This holder grips a hexagonal ballpoint, 8.2 mm over the corners, in a drawing robot and lets it float 2.5 mm upward on two 3 mm rods. From the pen's axis, the rods stand 2 mm back and 10 mm either side; heights are above the paper. Clips under the holder carry it at 87 mm, and soft 4.2 mm springs round the rods press on it at 91 mm with 0.3 to 0.6 N in all. The pen needs gripping at two heights, near 85 and 113 mm, with one hand key from the front. Between them a fixed fork at 102 to 105 mm leaves a gap of 13.4 mm, a second fork with the same gap stands below them at 75 to 78 mm, and a fixed wall stands 8.3 mm behind the axis. Above 117.2 mm, a moving plate occupies the space from the wall to 3.2 mm ahead of the axis; beyond 6.6 mm either side of the axis it reaches down to 115 mm, and at the wall to 111 mm. These heights are with the pen lifted: to write, rods, clips, holder and moving plate go down together, by 6 mm at most. The pen's top, at 150 mm, may be knocked sideways with 10 N. Ten are made yearly.

One grip would let the long pen tilt, so two clamps 28 mm apart hold it, joined by a spine behind the pen. The spine is 12.4 mm wide and 3.3 mm thick and passes through the upper fork. In the knock it sees at most 10 x 59/85 = 7 MPa.

A 4 mm plate, 27 mm wide, slides on the rods through 3.2 mm holes and lies between clips and springs. The upper sleeve ends at 114.7 mm, which leaves the 2.5 mm of float below the moving plate.

Each clamp is a boss in front with an M4 brass insert, because pen changes would soon wear a thread in plastic. The sleeve behind backs the pen against the screw. Both sleeves are 12.4 mm wide too, so that they can dip into the forks, to 77 and 102 mm, when the holder goes down by 6 mm.

I print it solid in PLA on its back, so that layers run along the spine. The 8.4 mm pen bore and the rod holes are then drilled in one jig, which keeps them parallel.

The model, in FreeCAD:

```python
"""Pen collar. Origin on the pen's axis, at the paper's height. One spine joins the two clamps."""

import FreeCAD as App
import Part
from FreeCAD import Vector

INSERT_M4 = 5
LEAD_IN = 0.4
PEN_X = 57
ROD_X = 55
ROD_Y = 10
ROD_HOLE = 3.2
FLOAT = 2.5
COLLAR_TOP, PUSH_TOP = 91, 119
COLLAR_X0, COLLAR_X1, COLLAR_W, COLLAR_T, COLLAR_BORE = 49, 60.6, 27, 4, 8.4
BOSS_X = 66.5
BOSS_W = 9
BOSS_H = 11
CLAMP_DOWN = 5.5
BOSS_TOPS = (COLLAR_TOP, PUSH_TOP)
SLEEVE_W, SLEEVE_H, SPINE_T = 12.4, 8, 3.3  # the sleeves back the pen behind the clamp screws, and the spine joins them
PUSH_SKIN = 1.8


def box(x, top, length, width, height):
    """A box from x forward and from top down, centred on y."""
    return Part.makeBox(length, width, height, Vector(x, -width / 2, top - height))


back, deep, sleeve_top = COLLAR_X0 - PEN_X, COLLAR_X1 - COLLAR_X0, PUSH_TOP - PUSH_SKIN - FLOAT
solids = [
    box(back, COLLAR_TOP, deep, COLLAR_W, COLLAR_T),
    box(back, COLLAR_TOP, deep, SLEEVE_W, SLEEVE_H),
    box(back, sleeve_top, deep, SLEEVE_W, sleeve_top - PUSH_TOP + BOSS_H),
    box(back, sleeve_top, SPINE_T, SLEEVE_W, sleeve_top - COLLAR_TOP),
]
for top in BOSS_TOPS:
    solids.append(box(COLLAR_X1 - PEN_X, top, BOSS_X - COLLAR_X1, BOSS_W, BOSS_H))
part = solids[0].multiFuse(solids[1:]).removeSplitter()

bottom = COLLAR_TOP - BOSS_H
holes = [Part.makeCylinder(COLLAR_BORE / 2, PUSH_TOP - bottom + 2, Vector(0, 0, bottom - 1))]
for top in (COLLAR_TOP, sleeve_top):
    holes.append(Part.makeCone(COLLAR_BORE / 2, COLLAR_BORE / 2 + LEAD_IN, LEAD_IN, Vector(0, 0, top - LEAD_IN)))
for y in (-ROD_Y, ROD_Y):
    holes.append(Part.makeCylinder(ROD_HOLE / 2, COLLAR_T + 2, Vector(ROD_X - PEN_X, y, COLLAR_TOP - COLLAR_T - 1)))
for top in BOSS_TOPS:
    start = Vector(BOSS_X - PEN_X, 0, top - CLAMP_DOWN)
    holes.append(Part.makeCylinder(INSERT_M4 / 2, BOSS_X - PEN_X, start, Vector(-1, 0, 0)))
for hole in holes:
    part = part.cut(hole)

result = part.removeSplitter()
Part.show(result)
```
